A fan's domed front grille has twelve rings of 2.5 mm wire, their centres on a sphere of 280 mm radius and 30 to 127 mm from the fan's axis; three of these parts tie them to a 39 mm centre disc and to the duct. Measured back from the sphere's crown, the disc's front face is at 4.7 mm, and the end seats at 55.4 mm on an M4 stud 150 mm from the axis, after passing inside a lip of 130.8 mm radius whose rear face is at 53.8 mm; a cone begins at 63 mm. A hand can press the outer ring with 20 N over one of them, and 90,000 a year are needed.

One wire can do the whole job: carry the rings, pass the lip and end on the stud. It is 3.2 mm steel wire, S355, bent on a wire bender, welded in a jig and then coated with the grille.

The main run is an arc just behind the rings, set so that the wires sink 0.25 mm into each other when welded. It starts 7 mm from the axis, but the disc is flat and the wire arched: it stands 0.4 mm clear of the disc there, touches it only over the outer 3 mm, and is welded at the disc's edge, where it sinks in 0.2 mm.

Past the last ring the wire turns back, 0.6 mm inside the lip, and then outward behind it. These bends have an inside radius of one wire diameter. The outward one cuts the gap to 0.2 mm at the lip's rear edge, which the coats on wire and lip and a slightly wrong bend can close. Before the wire is made, that bend must be tightened to an inside radius of 2.4 mm, the same as the U's, which leaves 0.5 mm. The end is a U, 4.8 mm wide inside, that hooks round the M4 stud and lies flat under a nut.

Pressed with 20 N at the outer ring, 23 mm from the stud, the wire bends with 460 / 3.2 mm³ = 143 MPa, well under 355.

The model, in FreeCAD:

```python
"""Long spoke. z runs forward along the fan's axis, and the sphere's crown is at z = 138."""

from math import cos, radians, sin

import FreeCAD as App
import Part
from FreeCAD import Vector

DOME_R = 280
DOME_TOP = 138
RINGS = 12
RING_D = 2.5
SPOKE_D = 3.2
SPOKE_BEND = 4.8
SPOKE_START = 1.5
FIRST_RING = 6.1
RING_STEP = 1.9
SET_DOWN = 0.25
SPOKE_ARC = DOME_R - (RING_D + SPOKE_D) / 2 + SET_DOWN
EYE_X, EYE_Z, EYE_R = 150, 81, 4


def dome(angle, radius=DOME_R):
    return Vector(
        radius * sin(radians(angle)), 0, DOME_TOP - DOME_R + radius * cos(radians(angle))
    )


LAST_RING = FIRST_RING + (RINGS - 1) * RING_STEP


def long_spoke_path():
    upper = dome(LAST_RING, SPOKE_ARC - SPOKE_BEND)  # centre of the upper bend
    lower = Vector(upper.x + 2 * SPOKE_BEND, 0, EYE_Z + SPOKE_BEND)  # centre of the lower bend
    upper_mid = radians((LAST_RING + 90) / 2)

    arc_start = dome(SPOKE_START, SPOKE_ARC)
    arc_end = dome(LAST_RING, SPOKE_ARC)
    drop_start = upper + Vector(SPOKE_BEND, 0, 0)
    drop_end = lower - Vector(SPOKE_BEND, 0, 0)
    foot_start = lower - Vector(0, 0, SPOKE_BEND)
    eye_start = Vector(EYE_X, 0, EYE_Z)
    eye_end = Vector(EYE_X, 2 * EYE_R, EYE_Z)

    side = [
        Part.Arc(arc_start, dome((SPOKE_START + LAST_RING) / 2, SPOKE_ARC), arc_end),
        Part.Arc(
            arc_end,
            upper + Vector(sin(upper_mid), 0, cos(upper_mid)) * SPOKE_BEND,
            drop_start,
        ),
        Part.LineSegment(drop_start, drop_end),
        Part.Arc(
            drop_end,
            lower - Vector(cos(radians(45)), 0, sin(radians(45))) * SPOKE_BEND,
            foot_start,
        ),
        Part.LineSegment(foot_start, eye_start),
    ]
    eye = [
        Part.Arc(eye_start, Vector(EYE_X + EYE_R, EYE_R, EYE_Z), eye_end),
        Part.LineSegment(eye_end, eye_end - Vector(2 * EYE_R, 0, 0)),
    ]
    return Part.Wire([curve.toShape() for curve in side + eye])


path = long_spoke_path()
d = SPOKE_D

start = dome(SPOKE_START, SPOKE_ARC)
normal = Vector(cos(radians(SPOKE_START)), 0, -sin(radians(SPOKE_START)))
profile = Part.Wire(Part.makeCircle(d / 2, start, normal))

result = path.makePipeShell([profile], True, False, 1)
Part.show(result)
```
